- Carries a robot joint's side load from the servo horn into a ball bearing, so that the servo's shaft is spared it.
- Datum: the back of the horn's disc; distances run toward the servo.
- Horn: a 9 mm boss stands 2.9 mm out from the disc.
- Bearing: 15 mm bore, from 0.5 to 4.5 mm. It must slide on and take no end load.
- Servo: a fixed collar, 13 mm across, begins at 3.4 mm; the case begins at 5 mm. Neither may be touched.
- Four M2.5 screws on a 15 mm circle end 0.2 mm short of the disc's back. Their tips must stay free.
- Radial load: 70 N standing, 320 N in a knock.
- Twelve a year.

Only 5 mm lies between disc and servo case, so the journal has to overlap the servo's collar. It is 4.5 mm long, which fills the bearing and leaves 0.5 mm to the case.

The bore is 9.03 mm over the boss's 2.9 mm, with room for a film of adhesive. Beyond that it opens to 13.4 mm and passes over the collar with 0.2 mm all round. The lip left there is 0.8 mm thick and backs the bearing to its full width.

The outside is 14.99 mm, a sliding fit. A neck of 12 mm, 0.5 mm long, meets the disc and leaves the screw tips free.

I turn it from 6061-T6 bar, with outside and bore in one chucking so that they run true to each other. Chamfers of 0.3 mm lead it into the bearing and onto the boss.

The part in OpenSCAD (millimetres):

```openscad
// Journal. Sits on the horn's boss, against its disc, z = 0, and runs in the ball bearing

$fn = 96;

LEAD_IN = 0.3;
COLLAR_D = 13;
SPLINE_H = 3.8;
HORN_T = 3;
HORN_WEB = 2.6;
HORN_BOSS_D = 9;  // its turned boss
HORN_H = HORN_WEB + SPLINE_H - 0.5;
PLATE_BEARING_BORE = 15;
JOURNAL_D = PLATE_BEARING_BORE - 0.01;  // it slides in the bearing, which so takes no end load
JOURNAL_L = 4.5;
JOURNAL_BORE = HORN_BOSS_D + 0.03;
JOURNAL_HOLD = HORN_H - HORN_T;  // bonded on the horn's boss over this length
NECK_D = 12;  // it meets the horn's disc by a neck, which leaves the tips of the four M2.5 screws room
NECK_L = 0.5;
COLLAR_ROOM = COLLAR_D + 0.4;  // the journal's lip reaches over the servo's collar

module journal() {
    rotate_extrude()
        polygon([
            [JOURNAL_BORE / 2 + LEAD_IN, 0],
            [NECK_D / 2, 0],
            [NECK_D / 2, NECK_L],
            [JOURNAL_D / 2, NECK_L],
            [JOURNAL_D / 2, JOURNAL_L - LEAD_IN],
            [JOURNAL_D / 2 - LEAD_IN, JOURNAL_L],
            [COLLAR_ROOM / 2, JOURNAL_L],
            [COLLAR_ROOM / 2, JOURNAL_HOLD],
            [JOURNAL_BORE / 2, JOURNAL_HOLD],
            [JOURNAL_BORE / 2, LEAD_IN]
        ]);
}

journal();
```
